We want one simple piece for two jobs in a road sweeper that carries a wheeled litter bin.

First job: it lies across the steel bin deck and stops the bin from sliding forward. The bin's foot is 450 mm wide with a flat front. Full, the bin weighs 112 kg, and the hardest stop is 0.6 g, so it pushes with 660 N.

Second job: it stands upright in the tailgate, between two level bars whose facing sides are 237.5 mm apart. As the gate shuts, it presses the end of a folded ramp flat. The ramp's end must meet it 26.5 mm ahead of the gate skin's inner face. The push there is light.

Both places are damp and gritty. Two per vehicle, 100 a year.

The gate fixes the length: 237.5 mm fills the space between the two bars, so each end can be welded to one. The same length suits the deck, where the bin's foot is wider than the stop. There 660 N spread over 237.5 mm is under 3 N for each millimetre.

The gate also sets the depth. The ramp must be met 26.5 mm ahead of the skin, so a 25 mm square tube has its face in the right place and still stands 1.5 mm off the skin.

I take S235 tube, 25 × 25 × 1.5, sawn square at both ends. It has no holes and no hand, so nobody can fit it the wrong way round. A folded angle would do on the deck, but it would need turning to the right side in the gate.

CAD program (build123d, mm):

```python
"""Bin stop."""

import math
from functools import cache
from build123d import *

CUT, KEEP = Mode.SUBTRACT, Mode.INTERSECT
SLIM = (25, 25, 1.5)
CLEVIS_W = 25
GATE_SHOULDER = 1055
STRUT_TOP_Z = 1280
BIN_STOP_L = STRUT_TOP_Z + CLEVIS_W / 2 - GATE_SHOULDER


def tan(angle):
    return math.tan(math.radians(angle))


SIDE, FRONT = Plane.XZ, Plane.YZ


def outline(points, radius=0):
    """A polygon; a third number rounds that corner, radius all the others."""
    with BuildSketch() as sketch:
        Polygon(*[p[:2] for p in points], align=None)
        for point in points:
            if size := (point[2] if len(point) > 2 else radius):
                fillet(sketch.vertices().sort_by_distance((*point[:2], 0))[0], size)
    return sketch.sketch


def slab(profile, plane, low, high, mode=Mode.ADD):
    """Extrudes a profile between two heights over its plane."""
    with BuildSketch(plane.offset(low)) as sketch:
        add(profile)
    extrude(sketch.sketch, amount=high - low, dir=plane.z_dir, mode=mode)


def box_section(size, corner=None):
    width, height, wall = size
    corner = corner or 2 * wall
    with BuildSketch() as sketch:
        RectangleRounded(width, height, corner)
        RectangleRounded(width - 2 * wall, height - 2 * wall, corner - wall, mode=CUT)
    return sketch.sketch


def sawn(size, x0, x1, start=0, end=0):
    """Box tube along x; each end leans toward +x by that angle as it rises."""
    slab(box_section(size), FRONT, x0 - size[1], x1 + size[1])
    reach = size[1] / 2 + 1
    slab(outline([(x + k * reach * tan(lean), k * reach) for x, lean, k in ((x0, start, -1), (x1, end, -1), (x1, end, 1), (x0, start, 1))]), SIDE, -100, 100, KEEP)


def tube(size, x0, x1, start=0, end=0):
    with BuildPart() as part:
        sawn(size, x0, x1, start, end)
    return part.part


@cache
def make_bin_stop():
    """One lies ahead of the bin. The other stands in the gate, and lays the folded platform's ramp flat as the gate shuts."""
    return tube(SLIM, -BIN_STOP_L / 2, BIN_STOP_L / 2)


result = make_bin_stop()
```
